- Closes the screw well in the hub of a door lever, keeps cleaning fluid out, and can be prised off for service without tools.
- Datum: the hub's outer face and the well's axis.
- Hub: a hard plastic square, 38.8 mm across at its face, with rounded corners.
- Well: 13.5 mm across for the first 1 mm, then narrowing evenly to 12 mm at 21 mm deep. The screw's head begins 17 mm down.
- A lock with a 19 mm round flange sits on the same face, 38 mm from the axis, in line with one corner of the square.
- No load but wiping with 70 % ethanol, and fingers.
- The yearly quantity is 1,500.

A soft plug can hold itself in a plain hole, so the cap needs no screw or glue. EPDM stands up to ethanol and is pressed in a hot mould as one piece.

The plug is 7 mm deep, 10 short of the screw's head. Two rings, 14.2 and 14.0 mm across, are squeezed by about 0.35 mm a side in the narrowing well. The end is 12.8 mm and enters freely. A 9 mm hollow inside lets the rings give way, so fingers can push the cap in and prise it out.

The head is a 38.6 mm square, 3 mm thick, which ends just inside the hub's edge, so there is no lip to catch a cloth. Its sides slope by 3°. With corners rounded to 3.8 mm it reaches 25.7 mm from the axis, which leaves 2.8 mm to the lock's flange.

CAD program (CadQuery, mm):

```python
"""Lever cap."""

import cadquery as cq

HUB = 42


def turned(*steps):
    """A round piece along z from its outline [(diameter, z), ...]."""
    return (
        cq.Workplane("XZ")
        .polyline([(d / 2, z) for d, z in steps])
        .close()
        .revolve(360, (0, 0, 0), (0, 1, 0))
    )


cap = (
    cq.Workplane("XY")
    .placeSketch(cq.Sketch().rect(HUB - 3.4, HUB - 3.4).vertices().fillet(3.8))
    .extrude(3, taper=3)
    .union(turned((9, 0), (14.2, 0), (14.2, -1.5), (13.2, -3), (14, -3.4), (14, -4.5), (12.8, -7), (9.4, -7)))  # two rings grip the lever's bore
)

result = cap
```
